- Soft bumper at the corner of a robot that drives over glass. It meets the window frame before the hard case does, and turns as it rubs along.
- Datum: the corner's axis; heights from the glass.
- Glued to a turning disc, 22 mm across, whose face is 5 mm above the glass. A collar on it, 12.4 mm across and 0.6 mm high, points to the glass.
- A sensing pin with a 12 mm head moves up and down in the middle, with 0.2 mm of play to each side, and must not be touched: held up, it misses the pane's edge.
- The case's walls stand 10 mm from the axis. The cleaning cloth leaves a radius of 13.3 mm free.
- A guide roller, 29 mm across, turns on the same axis 34 mm above the glass and meets taller frames first.
- Load: up to 32 N from the side. Wet glass, detergent.
- 80,000 a year.

The part is a foam ring, 24 mm across and 5 mm thick. Its 12 mm radius stands 2 mm beyond the case, so a frame less than 34 mm high meets foam first, and it stays 1.3 mm clear of the cloth. The 15 mm bore leaves 1.5 mm round the pin's head.

A 12.5 mm bore would fit over the collar for gluing, but leave only 0.25 mm. The pin's play of 0.2 mm and the ring's 0.05 mm on the collar would use that up, and a frame can push the foam in by another 1 mm before the disc's edge takes the load, so the foam could hold the pin up. Of the 1.5 mm, the pin's play and the frame's push take 1.2 mm, which leaves 0.3 mm for errors in moulding and gluing. The bore clears the collar by 1.3 mm, so a jig round the outside of disc and ring centres the ring for gluing.

A frame lower than 5 mm passes under the disc, which then can't stop it, so the foam may still reach the pin. Whether the robot may run against such frames is for the lead engineer to decide.

Both edges toward the glass are rounded to 2 mm, which fits the ring's width of 4.5 mm, so only a narrow ring touches the pane. It drags little and rides over seams instead of catching. Cutting from sheet would leave those edges square. The ring is therefore foamed in a shut mould, which forms the rounding directly.

CAD program (FreeCAD, mm):

```python
"""Corner pad."""

import FreeCAD as App
import Part
from FreeCAD import Vector

RING_D = 24
RING_T = 5
BORE_D = 15  # stays clear of the pin's 12 mm head when a frame pushes the foam in


def level(part, z):
    """The edges that lie at one height."""
    return [e for e in part.Edges if abs(e.BoundBox.ZMin - z) < 0.01 and e.BoundBox.ZLength < 0.01]


pad = Part.makeCylinder(RING_D / 2, RING_T).cut(Part.makeCylinder(BORE_D / 2, RING_T))
pad = pad.makeFillet(2, level(pad, 0))

result = pad
Part.show(result)
```
